This housing holds two clamp jaws round a 19.97 mm piston rod that crosses it. Heights count from the rod's axis, positive toward the open end.
- It slides into a seat 38.11 mm across, down to -27.35. Below that the seat narrows to a pocket 35 mm long along the rod and 30.3 mm wide across it, with its floor at -30.15. The pocket must turn the housing to the rod.
- The jaws enter from the open end. They are up to 33.8 mm across, and their feet, together 16.9 mm thick along the rod and 20 mm across it, end at -27 and push at -26. To free the rod, air presses the jaws down on these ends with up to 724 N.
- The jaws pass 2,000 N, either way along the rod, into the housing and must stay square to it.
- A spring's flat washer, 34.8 mm across, rests at 17.5 under 80 N.
- A cap screws in with an M36 x 1 thread between 34 and 42, seats at 44 and is pushed outward with up to 804 N.
- -10 to +80 °C; 5,000 a year.

It is a deep cup, so I turn it from 6061-T6 bar and anodise it. The outside is 37.95 mm, free in the seat, and the foot has flats 30 mm apart that turn it to the rod. The same flats locate it when the slot and the 20.5 mm cross hole are cut, so all three agree.

The jaws' feet stand in a slot 17 mm wide, with 0.1 mm of play. It runs from -21 to -27.05, just clear of their ends until air presses them down. The 2.95 mm of floor under it then carries the 724 N at about 80 MPa, a third of the alloy's yield. Its flanks take the 2,000 N where the wall is solid, and the load goes straight on into the seat. The thin wall above, about 1.5 mm, is out of that path.

The 35 mm bore narrows to 34 mm just below 17.5. That ledge carries the washer by 0.4 mm all round and still lets the 33.8 mm jaws through. The M36 x 1 thread runs 11 mm down from the rim.

The model, in FreeCAD:

```python
"""Cartridge sleeve."""

import math

import FreeCAD as App
import Part
from FreeCAD import Vector

LEAD = 0.5  # lead-in of seats
CARTRIDGE_THREAD = (36, 1)
CARTRIDGE_D = 38
SEAT_D = CARTRIDGE_D + 0.11  # D9
CARTRIDGE_FOOT = -30
SLEEVE_D = CARTRIDGE_D - 0.05  # f9
SLEEVE_TOP = 44
SLEEVE_FOOT_D, SLEEVE_FOOT_AF, SLEEVE_FOOT_L = 34, 30, 3
SLEEVE_BORE, SLEEVE_FLOOR = CARTRIDGE_THREAD[0] - CARTRIDGE_THREAD[1], -21
LEDGE_D, LEDGE_L, LEDGE_RUN_OUT, SLEEVE_STEP = 34, 1.5, 1.2, 17.5  # carries the spring seat
SLEEVE_THREAD_L = 11
SLEEVE_ROD_HOLE = 20.5
FOOT_SLOT_W, FOOT_SLOT_L, FOOT_SLOT_FLOOR = 17, 27, -27.05  # its flanks bear the jaws' feet, and keep the jaws square to the rod hole


def half_section(points):
    """Half of a turned shape from (diameter, z) points."""
    corners = [Vector(d / 2, 0, z) for d, z in points]
    return Part.Face(Part.makePolygon(corners + corners[:1]))


def rounded_face(x, y, bulge, z, along_y=False):
    """Face with two straight sides between the corners (+-x, +-y) and two arcs that reach out to bulge."""
    a, b, c, d = Vector(x, -y, z), Vector(x, y, z), Vector(-x, y, z), Vector(-x, -y, z)
    if along_y:
        edges = [
            Part.LineSegment(a, b).toShape(),
            Part.Arc(b, Vector(0, bulge, z), c).toShape(),
            Part.LineSegment(c, d).toShape(),
            Part.Arc(d, Vector(0, -bulge, z), a).toShape(),
        ]
    else:
        edges = [
            Part.Arc(a, Vector(bulge, 0, z), b).toShape(),
            Part.LineSegment(b, c).toShape(),
            Part.Arc(c, Vector(-bulge, 0, z), d).toShape(),
            Part.LineSegment(d, a).toShape(),
        ]
    return Part.Face(Part.Wire(edges))


major, shoulder = CARTRIDGE_THREAD[0], CARTRIDGE_FOOT + SLEEVE_FOOT_L

# foot with two flats
flat_x = math.sqrt(SLEEVE_FOOT_D ** 2 - SLEEVE_FOOT_AF ** 2) / 2
foot = rounded_face(flat_x, SLEEVE_FOOT_AF / 2, SLEEVE_FOOT_D / 2, CARTRIDGE_FOOT).extrude(Vector(0, 0, SLEEVE_FOOT_L))
foot = foot.makeChamfer(LEAD, [e for e in foot.Edges if e.CenterOfMass.z < CARTRIDGE_FOOT + 0.01])

body = half_section([
    (0, shoulder), (SLEEVE_D - 2, shoulder), (SLEEVE_D, shoulder + 1), (SLEEVE_D, SLEEVE_TOP - 0.2), (SLEEVE_D - 0.4, SLEEVE_TOP),
    (major, SLEEVE_TOP), (major, SLEEVE_TOP - SLEEVE_THREAD_L), (SLEEVE_BORE, SLEEVE_TOP - SLEEVE_THREAD_L), (SLEEVE_BORE, SLEEVE_STEP), (LEDGE_D, SLEEVE_STEP),
    (LEDGE_D, SLEEVE_STEP - LEDGE_L), (SLEEVE_BORE, SLEEVE_STEP - LEDGE_L - LEDGE_RUN_OUT), (SLEEVE_BORE, SLEEVE_FLOOR), (0, SLEEVE_FLOOR),
]).revolve(Vector(0, 0, 0), Vector(0, 0, 1), 360)
sleeve = body.fuse(foot).removeSplitter()

# slot for the jaws' feet, with a lead-in around its mouth
slot = rounded_face(FOOT_SLOT_W / 2, (FOOT_SLOT_L - FOOT_SLOT_W) / 2, FOOT_SLOT_L / 2, SLEEVE_FLOOR, along_y=True)
sleeve = sleeve.cut(slot.extrude(Vector(0, 0, FOOT_SLOT_FLOOR - SLEEVE_FLOOR)))
mouth = [e for e in sleeve.Edges
         if abs(e.CenterOfMass.z - SLEEVE_FLOOR) < 0.01 and e.BoundBox.XLength < SLEEVE_BORE - 1]
sleeve = sleeve.makeChamfer(LEAD, mouth)

# rod hole
rod_hole = Part.makeCylinder(SLEEVE_ROD_HOLE / 2, SEAT_D + 2, Vector(-(SEAT_D + 2) / 2, 0, 0), Vector(1, 0, 0))
sleeve = sleeve.cut(rod_hole)

result = sleeve
Part.show(result)
```
